This part ties together the left side of an indoor delivery robot: floor plate, upper plate, suspension shaft and tray upright. Measure from the floor, the robot's middle plane and the drive axle's line. The floor plate's top is at 36 mm, the upper plate's underside at 165 mm. The shaft's 12 mm end lies 86 mm ahead and 135 mm up, its shoulder 191 mm out. The upright's face is 196 mm out; it leans back 6.3° and has four M6 threads on 60 × 40 mm, centred 8 mm aft and 202 mm up, round a 20 mm cable hole, and a 3 mm pin hole 32 mm before and behind that hole's centre. The wheel's hub cap, 44 mm across, reaches 189 mm out on the axle line, 70 mm up, and rises 9 mm. The shaft brings 350 N; a side push puts 25 N on the upright 1,170 mm up. The deck's seal lies at 235 mm. 2,000 are needed a year.

All four neighbours meet near one upright plane, so one bent plate can join them without welds. I choose 5 mm S355, laser-cut and bent at an 8 mm inside radius; 5 mm also gives one diameter of thread for M5.

Two 30 mm legs straddle the wheel. The opening between them is 168 mm wide and reaches 105 mm up; the hub cap rises to about 101 mm. Feet bend inboard onto the floor plate, and tabs under the upper plate. Holes for 3 mm spring pins locate both, so the screws only clamp.

Above the tabs the plate runs up against the upright's inner face, 84 mm wide. The weakest section is at the 28 mm cable hole and two pin holes, where about 50 mm remains. The side push gives 25 N × 968 mm = 24 N m there, or 115 MPa if the plate carries it alone. The shaft's hole is reamed to 12 mm, and the part is zinc plated.

The model, in FreeCAD:

```python
"""Left frame. It straddles the wheel, carries the suspension shaft and the upper plate, and takes the upright's foot.
The robot drives toward -y; +x is its left side."""

import math
import FreeCAD as App
import Part
from FreeCAD import Vector

WALL = 3
DECK_Z = 241
SLOT_TOP = 165
GASKET_T = 3
LEAN_Y, LEAN_ANGLE = -14, 6.3
UP_IN = 196
FOOT_BOLTS = [(v, w) for v in (-30, 30) for w in (183, 223)]
CABLE_W, CABLE_HOLE = 203, 20
DOWEL_V = 32
PLATE_T = 5
PLATE_R = 8  # inside the bends of S355
FLOOR_TOP = 36
FRAME_LEGS, FRAME_LEG_W, FRAME_FOOT, FRAME_FOOT_X = (-104, 94), 30, 35, (160, 175)
FRAME_TAB_X, FRAME_TAB_W = 173, 22
SPRING_PIN_D = 3
PIN_FIT, PIN_ASIDE = 3.2, 10  # holes in the feet, which slip over the floor plate's spring pins; all pins of feet and tabs stand this far aside from the screws' line
PIVOT_Y, PIVOT_Z = -86, 135
SHAFT_SEAT = 12
LEAN = App.Placement(Vector(0, LEAN_Y, 0), App.Rotation(Vector(1, 0, 0), -LEAN_ANGLE))


def tan(degrees):
    return math.tan(math.radians(degrees))


def turn(before, corner, after):
    """The start, middle and end of the arc that rounds a corner (x, y, radius)."""
    p, radius = Vector(corner[0], corner[1], 0), corner[2] if len(corner) > 2 else 0
    if not radius:
        return [p]
    a = (Vector(before[0], before[1], 0) - p).normalize()
    b = (Vector(after[0], after[1], 0) - p).normalize()
    half = a.getAngle(b) / 2
    return [p + a * (radius / math.tan(half)), p + (a + b).normalize() * (radius / math.sin(half) - radius), p + b * (radius / math.tan(half))]


def sheet(corners, plane):
    """A sheet with corners (x, y) or (x, y, radius), which lies on the plane."""
    turns = [turn(corners[k - 1], p, corners[(k + 1) % len(corners)]) for k, p in enumerate(corners)]
    edges = []
    for here, following in zip(turns, turns[1:] + turns[:1]):
        if len(here) == 3:
            edges.append(Part.Arc(*here).toShape())
        edges.append(Part.LineSegment(here[-1], following[0]).toShape())
    solid = Part.Face(Part.Wire(edges)).extrude(Vector(0, 0, PLATE_T))
    return solid.transformed(plane.toMatrix())


def level(z):
    return App.Placement(Vector(0, 0, z), App.Rotation())


def holes(plane, places, d):
    """Holes through the sheet that lies on the plane."""
    way = plane.Rotation.multVec(Vector(0, 0, 1))
    return [Part.makeCylinder(d / 2, PLATE_T + 2, plane.multVec(Vector(x, y, -1)), way) for x, y in places]


def flange(y, z, way, width, length, radius):
    """The bend and the flange at the web's upper (way 1) or lower (way -1) edge, which point inward."""
    x = UP_IN - PLATE_T - PLATE_R
    y0, y1 = y - width / 2, y + width / 2
    edge = Part.makePolygon([Vector(UP_IN - PLATE_T, y0, z), Vector(UP_IN, y0, z), Vector(UP_IN, y1, z),
                             Vector(UP_IN - PLATE_T, y1, z), Vector(UP_IN - PLATE_T, y0, z)])
    bend = Part.Face(edge).revolve(Vector(x, y, z), Vector(0, -way, 0), 90)
    bottom = z + PLATE_R if way > 0 else z - PLATE_R - PLATE_T
    plate = sheet([(x - length, y0, radius), (x, y0), (x, y1), (x - length, y1, radius)], level(bottom))
    return [bend, plate]


def leaning(v, w):
    """The y and z of a place on the uprights."""
    p = LEAN.multVec(Vector(0, v, w))
    return p.y, p.z


def upright_y(v, z):
    """The y of the line v of the uprights, at height z."""
    return LEAN_Y + v / math.cos(math.radians(LEAN_ANGLE)) + z * tan(LEAN_ANGLE)


FOOT_DOWELS = [(v, CABLE_W) for v in (-DOWEL_V, DOWEL_V)]
FRAME_FEET = [(x, y) for y in FRAME_LEGS for x in FRAME_FOOT_X]
FRAME_TABS = [(FRAME_TAB_X, y) for y in FRAME_LEGS]
FOOT_PINS, TAB_PINS = ([(x, y + math.copysign(PIN_ASIDE, y)) for y in FRAME_LEGS] for x in (sum(FRAME_FOOT_X) / 2, FRAME_TAB_X))

t = PLATE_T
(nose, fore), (aft, tail) = ((y - FRAME_LEG_W / 2, y + FRAME_LEG_W / 2) for y in FRAME_LEGS)
web = App.Placement(Vector(UP_IN - t, 0, 0), App.Rotation(Vector(1, 1, 1), 120))  # x along y, y along z
low, high = FLOOR_TOP + t + PLATE_R, SLOT_TOP - t - PLATE_R
y0, y1, top = upright_y(-42, 200), upright_y(42, 200), DECK_Z - WALL - GASKET_T - 0.5

frame = sheet([(nose, low), (fore, low), (fore, 105, 40), (aft, 105, 40), (aft, low), (tail, low), (tail, high), (y1, high, 5),
               (y1, top, 6), (y0, top, 6), (y0, high, 5), (nose, high)], web)
flanges = []
for y in FRAME_LEGS:
    flanges += flange(y, low, -1, FRAME_LEG_W, FRAME_FOOT, 5)
    flanges += flange(y + math.copysign(FRAME_LEG_W - FRAME_TAB_W, y) / 2, high, 1, FRAME_TAB_W, 23, 5)
frame = frame.multiFuse(flanges).removeSplitter()

cuts = holes(level(FLOOR_TOP), FRAME_FEET, 5)
cuts += holes(level(FLOOR_TOP), FOOT_PINS, PIN_FIT)
cuts += holes(level(SLOT_TOP - t), FRAME_TABS, 5)
cuts += holes(level(SLOT_TOP - t), TAB_PINS, SPRING_PIN_D)
cuts += holes(web, [leaning(v, w) for v, w in FOOT_BOLTS], 6.6)
cuts += holes(web, [leaning(v, w) for v, w in FOOT_DOWELS], SPRING_PIN_D)
cuts += holes(web, [leaning(0, CABLE_W)], CABLE_HOLE + 8)
cuts += holes(web, [(PIVOT_Y, PIVOT_Z)], SHAFT_SEAT)

result = frame.cut(cuts)
Part.show(result)
```
